Design the outlet that carries forming oil from a sheet steel gutter into the sump of a machine tool. Measure from the sump's outer face: the gutter's 2 mm back plate lies flat against it, and behind it the cast wall is 25 to 30 mm thick, with a 21 mm hole. The hole's axis is level and 13 mm above the gutter's floor. The outlet belongs to the gutter, whose own hole is cut to suit, and goes in and out of the wall with it. Up to 2 L/min of dripping oil must pass and fall clear of the wall's inner side by at least 10 mm. The joint to the gutter must be oil-tight. Yearly need: 40.

A plain piece of 20 x 2 mm steel tube does this, sawn to 44 mm. It enters the 21 mm hole with 0.5 mm of room all round, and its wall matches the 2 mm sheet, which suits welding.

The gutter's back lies on the casting, so a weld bead has room only on the inside. The tube therefore stands 2 mm into the gutter to give the bead an edge. After the 2 mm plate, 40 mm remain: they pass the wall and end at least 10 mm beyond it, so the oil drips free.

The 16 mm bore has 201 mm², and 2 L/min runs through it at only 0.17 m/s. Its lowest point is 5 mm above the gutter's floor, so a shallow puddle stays behind; I accept that. S235 welds easily, and the tube is painted together with the gutter.

CAD program (OpenSCAD, mm):

```openscad
// Gutter spout. z runs along the tube into the sump; z = 0 is its end in the gutter, and the sump's outer face lies at z = 4.

$fn = 96;

GUTTER_T = 2;
SPOUT_D = 20;
SPOUT_L = 44;

eps = 0.01;

outer = SPOUT_D;
bore = SPOUT_D - 2 * GUTTER_T;
length = SPOUT_L;

difference() {
    cylinder(d = outer, h = length);
    translate([0, 0, -eps])
        cylinder(d = bore, h = length + 2 * eps);
}
```
